A pin is needed on which the front caster of a 2.75 kg robot vacuum swivels. The owner pulls the caster out from below to clear hair, and pushes it back.

Measure upward from the underside of the caster's fork. The fork is 8 mm high there, with a 4.2 mm bore, and must turn freely. Its top bears on the chassis, which takes the weight. The chassis has a bore from 8 to 19.2 mm, which narrows from 4.3 mm near its mouth to 4.1 mm. It is closed all round only up to 14 mm; from there two springy arms, 3 mm wide at the foot and 2 mm at the top, carry it on. They close to 3.3 mm diameter between 20.35 and 20.65 mm, and their backs open at 45° to 4 mm diameter at 21 mm. The caster's roller turns 2 mm below the datum, and a circuit board lies at 31 mm.

Worst case: 27 N sideways at the floor, 32 mm below the mouth of the chassis bore. Wet floors. 100,000 pieces a year.

Sideways load sets the diameter. 27 N × 32 mm is 864 N·mm at the mouth of the chassis bore. A 4 mm pin sees 864 / 6.28 = 138 MPa there, which headed low-carbon steel carries easily. It also fits the chassis bore with 0.1 to 0.3 mm of play, and turns there.

The head is 7 mm across and 1.3 mm thick, so it holds the fork and stays clear of the roller. It sits 0.2 mm below the fork.

A groove 3.2 mm in diameter, from 19.2 to 21 mm, takes the two arms. Its upper shoulder rests on their 45° backs, so a firm pull spreads them and lets the stem out. The groove lies at the far end of the bore, where little bending is left. The stem goes on to 24 mm, and its chamfered tip leads it between the arms.

A loose stem would not snap back in. Only the roller would push it up, and the head would first sink at least 0.5 mm onto it, so the groove's upper shoulder would stop at 20.5 mm or lower, short of the 20.65 mm where the arms' backs begin. So the stem has a rolled knurl, 4.3 mm over its crests, from 1 to 6 mm, which bites in the fork's bore and keeps the head 0.2 mm below the fork. Fork and stem go in together, and the shoulder reaches 21 mm. There the backs have opened to the stem's 4 mm, so they don't clamp it, and fork and stem turn together in the chassis.

A headed pin with a rolled groove and knurl wastes almost no wire and needs no cutting, which suits 100,000 a year. Zinc, 5 µm thick, protects it from wet floors.

The part in FreeCAD (millimetres):

```python
"""Caster stem. Here z = 0 is the floor; the underside of the fork, from which the brief measures, lies at z = 24."""

import FreeCAD as App
import Part
from FreeCAD import Vector

CASTER_CATCH = 45
FORK_Z = 24
STEM_D, STEM_HEAD, STEM_TOP = 4, (7, 1.3), CASTER_CATCH + 3
STEM_GROOVE = (3.2, CASTER_CATCH - 1.8, CASTER_CATCH)  # two arms of the chassis snap into it
STEM_KNURL = (STEM_D + 0.3, FORK_Z + 1, FORK_Z + 6)  # diameter over its crests, from, to; it holds the stem in the fork


def turned(profile):
    """The profile (r, z) revolved about the z axis."""
    points = [Vector(r, 0, z) for r, z in profile]
    face = Part.Face(Part.makePolygon(points + points[:1]))
    return face.revolve(Vector(0, 0, 0), Vector(0, 0, 1), 360)


def pin_profile(d, head, seat, tip, groove):
    """A headed pin with its head's bearing face at the height seat, and a rolled groove (diameter, from, to)."""
    r, (across, thick) = d / 2, head
    neck, low, high = groove
    rolled = [(r, low), (neck / 2, low), (neck / 2, high), (r, high)]
    back = seat - thick
    return [(0, back), (across / 2 - 0.3, back), (across / 2, back + 0.3), (across / 2, seat), (r, seat), *rolled, (r, tip - 0.3), (r - 0.3, tip), (0, tip)]


STEM = (STEM_D, STEM_HEAD, FORK_Z - 0.2, STEM_TOP)

stem = turned(pin_profile(*STEM, STEM_GROOVE))
across, low, high = STEM_KNURL
knurl = Part.makeCylinder(across / 2, high - low, Vector(0, 0, low))  # the crests of its knurl, which bite in the fork's bore

result = stem.fuse(knurl).removeSplitter()
Part.show(result)
```
